We need the load-carrying top of a small indoor tracked robot, for 2,000 robots a year. It also keeps the two side plates square to each other.

Take x from the centre line and y rearward from the middle road wheel, in mm. The plates' outer faces are at x = ±79.5. Their flat flanges reach 18 inward (34 behind y = 111), from y = −19 to 127, and take M4 screws at x = ±69, y = −8.5 and 120. In line with these are 3.4 slots, from y = 4 to 52 and 60 to 108, for use from above.

A payload of 4 kg bolts on with four M4 screws, 110 across by 60 along, centred at y = −5. Users add boards and batteries of many sizes on M3 screws. Each side plate brings in a bending moment of 0.65 N m. Two motor plugs sit underneath with their mouths at y = 139.5; they must stay reachable from behind.

A flat sheet answers this: 2 mm 5052-H32, laser cut and anodised, with no bends. Laser cutting makes the many slots without a tool for each.

The deck is 157 mm wide, so its edges stay 1 mm inside the plates' outer faces. It runs from y = −46 to 149. The front edge lies 11 mm beyond the foremost payload holes, and the rear covers the plugs while leaving their mouths open to the back.

Boards vary, so there are 23 slots of 3.4 mm, some lengthwise and some across. Four lie over the flanges' own slots, so a screw can pass through both sheets. Three rounded openings and two front corner holes complete the pattern.

At the worst lengthwise cut the slots leave about 90 of the 195 mm. The side plates' 650 N mm and the payload's 20 × 24 = 480 then give 6 × 1,130 / (90 × 2²) = 19 MPa if evenly spread, low for this alloy.

The model, in build123d:

```python
"""Deck."""

from build123d import *

RIGHT, LEFT = SIDES = (-1, 1)
SHEET = 2
M4_HOLE = 4.5
DECK_W, DECK_FRONT, DECK_REAR, DECK_R = 157, -46, 149, 8
DECK_SCREW_X, DECK_SCREW_YS = 69, (120, -8.5)
DECK_OPENINGS = [(47, 40, 22, 4), (-18, 26, 22, 10), (120, 24, 10, 4)]  # y, width, length, corner radius
DECK_CORNER_HOLE = (65, -33)
MOUNT_SLOT_W = 3.4  # M3 slots for the buyer's boards and battery
LENGTH_SLOTS = [  # x, from y, to y
    (-47, 15, 38), (-35, -2, 52), (-1, 16, 28), (6, 0, 21), (13, 10, 28),
    (-35, 68, 103), (-21, 69, 84), (-14, 69, 84), (1, 73, 86), (8, 72, 98), (15, 72, 98), (28, 69, 84), (35, 69, 84), (57, 69, 84)]
CROSS_SLOTS = [(110, -45, 45), (63, -45, 45), (13, -28, -8), (-12, -45, -18), (-12, 18, 45)]  # y, from x, to x
EDGE_SLOTS = [(4, 52), (60, 108)]  # from y, to y; in line with the deck screws, through deck and flange
PAYLOAD_Y, PAYLOAD_HOLES = -5, (110, 60)  # four M4 holes centre the payload over the middle road wheel


def mount_slots(slots):
    """Slots along y, each (x, from y, to y)."""
    with BuildSketch(mode=Mode.PRIVATE) as pattern:
        for x, start, end in slots:
            with Locations((x, (start + end) / 2)):
                SlotOverall(end - start, MOUNT_SLOT_W, rotation=90)
    return pattern.sketch


with BuildPart() as deck:
    with BuildSketch():
        with Locations((0, (DECK_FRONT + DECK_REAR) / 2)):
            RectangleRounded(DECK_W, DECK_REAR - DECK_FRONT, DECK_R)
        for y, width, length, corner in DECK_OPENINGS:
            with Locations((0, y)):
                RectangleRounded(width, length, corner, mode=Mode.SUBTRACT)
        with Locations(*[(s * DECK_SCREW_X, y) for s in SIDES for y in DECK_SCREW_YS]):
            Circle(M4_HOLE / 2, mode=Mode.SUBTRACT)
        with Locations(*[(s * DECK_CORNER_HOLE[0], DECK_CORNER_HOLE[1]) for s in SIDES]):
            Circle(M4_HOLE / 2, mode=Mode.SUBTRACT)
        with Locations((0, PAYLOAD_Y)), GridLocations(*PAYLOAD_HOLES, 2, 2):
            Circle(M4_HOLE / 2, mode=Mode.SUBTRACT)
        add(mount_slots([*LENGTH_SLOTS, *((s * DECK_SCREW_X, *ends) for s in SIDES for ends in EDGE_SLOTS)]), mode=Mode.SUBTRACT)
        for y, start, end in CROSS_SLOTS:
            with Locations(((start + end) / 2, y)):
                SlotOverall(end - start, MOUNT_SLOT_W, mode=Mode.SUBTRACT)
    extrude(amount=SHEET)

result = deck.part
```
